When a pilot valve's armature closes on its core, this loose piece inside the armature must already have shut the exhaust seat, and then give way so that the armature can finish its travel; a year's output takes 100,000. It lives in a pocket 2.5 mm wide and 3.55 mm deep behind a retaining ring, 1.6 mm inside and 1.5 long, and a light spring, 2 mm outside in 0.15 wire with 2.55 mm of length, presses it toward the ring with 0.3 N. The ring's outer face lands on the core, whose seat stands 0.3 mm high with a rim 0.75 mm across; the air is at up to 10 bar and -5 to 50 °C.

Shutting before the armature lands means that the pad must meet the seat early. Its 1.4 mm nose passes through the ring and ends 0.18 mm inside the outer face. The seat is 0.3 mm high, so it touches 0.12 mm before the end, and the spring takes up that last part.

A flange 2.3 mm across and 1 mm thick can't pass the 1.6 mm ring, which keeps the pad captive. Behind it the same 1.4 mm stem runs on through the spring and guides it. The stem stops 0.3 mm short of the pocket's floor, more than the 0.12 mm it needs.

It's all one piece of NBR, so the sealing face needs no bonding. The mould parts behind the flange, where flash can't reach that face.

CAD program (build123d, mm):

```python
"""Exhaust pad."""

from build123d import *

LIFT = 0.3
NOZZLE_H = 0.3
POLE_GAP = 0.35
POCKET_L = 5
RETAINER_L = 1.5
PAD_NOSE, PAD_FLANGE, PAD_FLANGE_T, PAD_FLOAT, OVERTRAVEL = 1.4, 2.3, 1, 0.3, 0.12  # the sprung exhaust pad
RETAINER_SEAT = RETAINER_L - POLE_GAP + LIFT
PAD_NOSE_L = RETAINER_L - NOZZLE_H + OVERTRAVEL
PAD_ROOM = POCKET_L - RETAINER_SEAT
CUT = Mode.SUBTRACT


def along_x(d, x0, x1, y=0, z=0, mode=CUT):
    with Locations(((x0 + x1) / 2, y, z)):
        Cylinder(d / 2, abs(x1 - x0), rotation=(0, 90, 0), mode=mode)


with BuildPart() as p:
    along_x(PAD_NOSE, -PAD_NOSE_L, PAD_ROOM - PAD_FLOAT, mode=Mode.ADD)
    along_x(PAD_FLANGE, 0, PAD_FLANGE_T, mode=Mode.ADD)

result = p.part
```
